Three iron limbs, each 40 mm wide and 51 mm deep and set 80 mm apart, need a magnetic bridge across their ends, above and below, in a 50 Hz reactor. In short overloads each limb brings 3.1 mWb peak, and together they pull on the bridge with 2.8 kN; rails clamp it front and rear, over 1 mm stainless straps that tie the upper and lower bridges together, with two M8 bolts in 10 mm insulating tubes, centred on the outer limbs and 20 mm from the limb ends. The left front strap also earths it. It is varnished and baked with the coils, and 12,000 are made a year.

Alternating flux calls for thin sheet, so this is a pack of 0.35 mm grain-oriented strips, punched with the grain along their length and interlocked so that the pack lifts as one.

It is 200 mm long, which just covers the outer limbs, and 51 mm deep to match them. An outer limb's whole flux turns into the bar, so the bar is as high as the limb is wide, 40 mm. In an overload that gives 3.1 mWb/(40 x 51 mm) = 1.52 T, or 1.6 T in the steel itself, below saturation.

The two 10.5 mm holes cost little magnetically. They lie on the outer limbs' centre lines, where only half the flux has entered the bar, while 29.5 of the 40 mm height remains. The pull acts directly over the limbs, so it hardly bends the bar.

The model, in build123d:

```python
"""Yoke. A stack of sheets, drawn solid; they lie square to y, as in the limb blocks."""

from build123d import *

LIMB_W, LIMB_PITCH, STACK = 40, 80, 51
YOKE_L = 2 * LIMB_PITCH + LIMB_W
YOKE_H = 40
TUBE_D = 10
BOLT_HOLE = TUBE_D + 0.5  # in yokes, straps and rails

# The sheets are interlocked, and the front one is bare under the left strap, which earths the yoke once
with BuildPart() as yoke:
    with BuildSketch(Plane.XZ):
        Rectangle(YOKE_L, YOKE_H)
        with GridLocations(2 * LIMB_PITCH, 0, 2, 1):
            Circle(BOLT_HOLE / 2, mode=Mode.SUBTRACT)
    extrude(amount=STACK / 2, both=True)

result = yoke.part
```
